A spark gap is fired by a small flashover between a trigger plate and a nozzle electrode, and this part separates the two and decides where and at what voltage that happens. With the gap's axis as datum, the plate has a 7 mm hole and reaches out to 7.25 mm, or 7.9 mm at its bent tab; the nozzle has a 4 mm bore and a flat boss of 8.5 mm radius, and a recess of 8.9 mm radius surrounds both. An estimated 1.0 to 1.2 kV is available, the flashover must come at the plate's inner edge and nowhere else, and the part is clamped flat beside an arc chamber in surroundings of up to 80 °C; yearly need 30,000.

The voltage available sets the thickness. Air breaks down at about 0.9 kV over 0.1 mm but needs about 1.4 kV over 0.2 mm, more than the 1.2 kV at hand. The film is therefore 0.1 mm thick.

It must flash over at its edge and not puncture. Polyimide holds more than 100 kV/mm, so 0.1 mm stands over 10 kV, and it does not melt beside the arc as common plastic films do.

The 7 mm bore matches the trigger plate's hole, so the shortest path from plate to nozzle is the film's own 0.1 mm edge. Outside, the ring is 17.6 mm across. That is 0.9 mm beyond the plate's tab and 0.3 mm beyond the nozzle's boss, a path of about 1.3 mm, so no spark starts there. With 0.1 mm of play all round, the recess centres it.

A plain ring is blanked from sheet with a matched punch and die, which holds about ±0.05 mm. A steel-rule die holds only about ±0.25 mm, and a ring of 17.85 mm would not lie flat in the 17.8 mm recess. Its web is 5.3 mm wide, stiff enough to handle.

CAD program (OpenSCAD, mm):

```openscad
// Ignition film.

$fn = 96;

ignition_d = 7;  // as the trigger plate's hole; the edge lies 1 behind the wall of the 5 mm arc chamber
film_d = 17.6;
film_t = 0.1;

eps = 0.01;

difference() {
    cylinder(d = film_d, h = film_t);
    translate([0, 0, -eps])
        cylinder(d = ignition_d, h = film_t + 2 * eps);
}
```
